A hot vacuum chamber stands on four legs inside its cabinet, which makes 8,000 a year. Heights are from the top of the steel skids below. A 3 mm mica washer, 16 mm across, lies on the skid under each leg; the chamber's stainless floor is at 50.8 mm. An M5 screw comes up through skid and washer and ends at 11.3 mm. Each leg passes a 15 mm hole in the insulation, and the nearest heater's edge is 11 mm from its axis. The chamber weighs about 20 kg. With 10 kg on the drawn-out shelf, a front leg takes some 140 N. The door's springs push the chamber back with 111 N, 28 N a leg. The floor may reach 245 °C while the skid stays near room temperature, so let as little heat down as you can.

Heat matters more here than strength. A 304 stainless leg, 14 mm thick and 47.8 mm long, conducts at most 16 W/mK x 154 mm² / 47.8 mm x 220 K = 11 W, before the mica washer is counted. Plain steel would conduct about three times as much. 304 also welds well to the chamber's floor.

The load is light. 140 N on 154 mm² is about 1 MPa, and 28 N at the full length bends the leg with 28 x 47.8 / 269 = 5 MPa. The 14 mm diameter passes the 15 mm hole in the insulation, stays 4 mm from the heater and leaves 4.5 mm of metal round the thread.

The leg is turned from bar, with 0.5 mm chamfers at both ends. The M5 thread is 12 mm deep; the screw enters 8.3 mm and so cannot bottom before it clamps.

The model, in OpenSCAD:

```openscad
// Chamber leg. z = 0 is its lower end, which stands on the washer, 3 mm above the top of the skids.
// AXIS_Z and SKID_TOP are heights from the bench under the cabinet.

$fn = 96;
eps = 0.01;

GA12 = 2.66;
M5 = [5, 0.8, 4.2];  // d, pitch, drill
EDGE = 0.3;
DRILL_POINT = 140;
AXIS_Z = 235;
ROOM_H = 275;
WALL = GA12;
SKIN_Z = ROOM_H / 2 + WALL;
LEG_D = 14;
LEG_CHAMFER = 0.5;
LEG_WASHER = 3;
LEG_TAP = 12;
SKID_TOP = 44;
LEG_L = AXIS_Z - SKIN_Z - SKID_TOP - LEG_WASHER;


function point_length(d, angle = DRILL_POINT) = d / 2 / tan(angle / 2);

function tap_drill_depth(size, depth) = depth + ceil(4 * size[1]) / 2;


module chamfered_disc(d, h, c) {
    hull() {
        cylinder(d = d - 2 * c, h = h);
        translate([0, 0, c]) cylinder(d = d, h = h - 2 * c);
    }
}

// Blind tapped hole, countersunk, with two pitches of drilled hole, rounded up to half a millimetre, under the thread.
module tap(size, depth) {
    r = size[0] / 2;
    drill_r = size[2] / 2;
    drill_depth = tap_drill_depth(size, depth);
    rotate_extrude()
        polygon([
            [0, -eps],
            [r + EDGE + eps, -eps],
            [r, EDGE],
            [r, depth],
            [drill_r, depth],
            [drill_r, drill_depth],
            [0, drill_depth + point_length(size[2])]
        ]);
}


difference() {
    chamfered_disc(LEG_D, LEG_L, LEG_CHAMFER);
    tap(M5, LEG_TAP);
}
```
